Carrier for the fixed half of an optical encoder at the back of a motor. Datum: the end face of the motor's bearing boss, on the shaft axis, y up.
- Boss: 22 mm bore. Two M2.5 threads lie at x = ±21.75 mm.
- The encoder is aligned by turning the carrier a few degrees each way before its screws are tightened.
- Detector board: seat 3.0 mm behind the datum, earthed through it. Two M2 screws at (±8.3, −19.8), two 2 mm dowels at (±8.6, −12.4). Solder tails of an eight-pin header, 1.27 mm pitch, stick out below it along y = −21.3.
- Lamp housing: four M2 screws on a 42 mm circle at 45 degrees and every quarter turn.
- A 10 mm shaft passes through.
- Cable cores pass above y = 19 mm. The cover round it is 53 mm wide inside.
- 20,000 a year, up to 90 °C.

Its openings, spigot and flat outline suit a die-casting in A380, left unpainted so that the board earths through it. One turning operation then makes the face that meets the boss and a 21.96 mm spigot, 1.5 mm long, which centres the base in the boss within 0.02 mm and lets it rotate.

The screws pass two arc slots that allow 6 degrees each way, enough for a final correction after the disc is set by hand. The plate is 3 mm thick, as the board's height requires, and that gives the M2 screws 1.5 diameters of thread in plain through holes.

The disc is 50 mm across, with a flat at y = 19 for the cable cores. A 13 mm bore clears the shaft by 1.5 mm. An 11 mm long slot keeps the header's solder tails off the metal. These openings are cast with 3 degrees of draft. Threads and the 1.98 mm dowel holes are made in one jig, because they place the detector.

The part in CadQuery (millimetres):

```python
"""Encoder base."""

import math
import cadquery as cq

STOCK = 0.4  # left on castings where they are machined
CORE_DRAFT = 3  # short cores
LEAD_IN = 0.4  # chamfer of bores, spigots and seats
SLIP = 0.04  # play of a spigot, off its diameter
DOWEL_HOLE = 1.98
BOSS_BORE = 22
BASE_D, BASE_T, BASE_BORE, BASE_SPIGOT_L, CABLE_FLAT_Y = 50, 3, 13, 1.5, 19
BASE_PCD = 43.5
BASE_ANGLES = [0, 180]
BASE_M = 2.5
BASE_SWING = 12
DETECTOR_SCREWS = [(-8.3, -19.8), (8.3, -19.8)]
DETECTOR_DOWELS = [(-8.6, -12.4), (8.6, -12.4)]
HOLDER_PCD = 42
BOARD_M = 2
HOLDER_ANGLES = [45 + 90 * k for k in range(4)]
HEADER_Y = -21.3
HEADER_PINS = 8
HEADER_PITCH = 1.27

ORIGIN, Z_AXIS = (0, 0, 0), (0, 0, 1)
CORE_Z, CORE_L = -BASE_SPIGOT_L - STOCK, 2 * BASE_T
CORE_FLARE = CORE_L * math.tan(math.radians(CORE_DRAFT))


def polar(r, angle):
    return r * math.cos(math.radians(angle)), r * math.sin(math.radians(angle))


def pattern(pcd, angles):
    return [polar(pcd / 2, a) for a in angles]


def encoder_outline(inset):
    """A disc with a flat that lets the cable's cores pass."""
    r, flat, corner = BASE_D / 2 - inset, CABLE_FLAT_Y - inset, 2 - inset
    x = math.sqrt((r - corner) ** 2 - (flat - corner) ** 2)  # centre of the corner's arc
    k = r / (r - corner)
    left, right = (-k * x, k * (flat - corner)), (k * x, k * (flat - corner))
    return (
        cq.Workplane("XY")
        .moveTo(*left)
        .threePointArc((0, -r), right)
        .tangentArcPoint((x, flat), relative=False)
        .lineTo(-x, flat)
        .tangentArcPoint(left, relative=False)
        .close()
    )


def core_cone(d, angle=360):
    """A round core, wider toward the top. Half of one lies on the +y side."""
    cone = cq.Solid.makeCone(
        d / 2, d / 2 + CORE_FLARE, CORE_L, cq.Vector(0, 0, CORE_Z), cq.Vector(0, 0, 1), angle
    )
    return cq.Workplane(obj=cone)


def core_section(plane, x, width):
    """Cross section of a slot's core, centred on x."""
    foot, head = width / 2, width / 2 + CORE_FLARE
    return (
        cq.Workplane(plane)
        .polyline(
            [
                (x - foot, CORE_Z),
                (x + foot, CORE_Z),
                (x + head, CORE_Z + CORE_L),
                (x - head, CORE_Z + CORE_L),
            ]
        )
        .close()
    )


def arc_slot(width):
    """Core of a slot along the pitch circle, for the swing of a base screw."""
    r, swing = BASE_PCD / 2, BASE_SWING / 2
    end = core_cone(width, 180)
    return (
        core_section("XZ", r, width)
        .revolve(BASE_SWING, (0, 0), (0, 1))
        .rotate(ORIGIN, Z_AXIS, -swing)
        .union(end.translate((r, 0, 0)).rotate(ORIGIN, Z_AXIS, swing))
        .union(end.rotate(ORIGIN, Z_AXIS, 180).translate((r, 0, 0)).rotate(ORIGIN, Z_AXIS, -swing))
    )


def straight_slot(length, width):
    """Core of a slot along x."""
    reach = (length - width) / 2
    end = core_cone(width, 180)
    return (
        core_section("YZ", 0, width)
        .extrude(reach, both=True)
        .union(end.rotate(ORIGIN, Z_AXIS, -90).translate((reach, 0, 0)))
        .union(end.rotate(ORIGIN, Z_AXIS, 90).translate((-reach, 0, 0)))
    )


BASE_TAPS = [*pattern(HOLDER_PCD, HOLDER_ANGLES), *DETECTOR_SCREWS]

# the draft starts at the cast face, below the machined one
plate = encoder_outline(STOCK * math.tan(math.radians(CORE_DRAFT))).extrude(BASE_T, taper=CORE_DRAFT)
spigot = (
    cq.Workplane("XY", origin=(0, 0, -BASE_SPIGOT_L))
    .circle((BOSS_BORE - SLIP) / 2)
    .extrude(BASE_SPIGOT_L)
    .faces("<Z")
    .edges()
    .chamfer(LEAD_IN)
)
base = plate.union(spigot)

# cored openings, wider toward the top
base = base.cut(core_cone(BASE_BORE))
for a in BASE_ANGLES:
    base = base.cut(arc_slot(BASE_M + 0.1).rotate(ORIGIN, Z_AXIS, a))
base = base.cut(straight_slot(HEADER_PINS * HEADER_PITCH + 1, BASE_M).translate((0, HEADER_Y, 0)))

top = cq.Workplane("XY", origin=(0, 0, BASE_T))
base = base.copyWorkplane(top).pushPoints(BASE_TAPS).hole(BOARD_M, BASE_T)
base = base.copyWorkplane(top).pushPoints(DETECTOR_DOWELS).hole(DOWEL_HOLE, BASE_T)

result = base
```
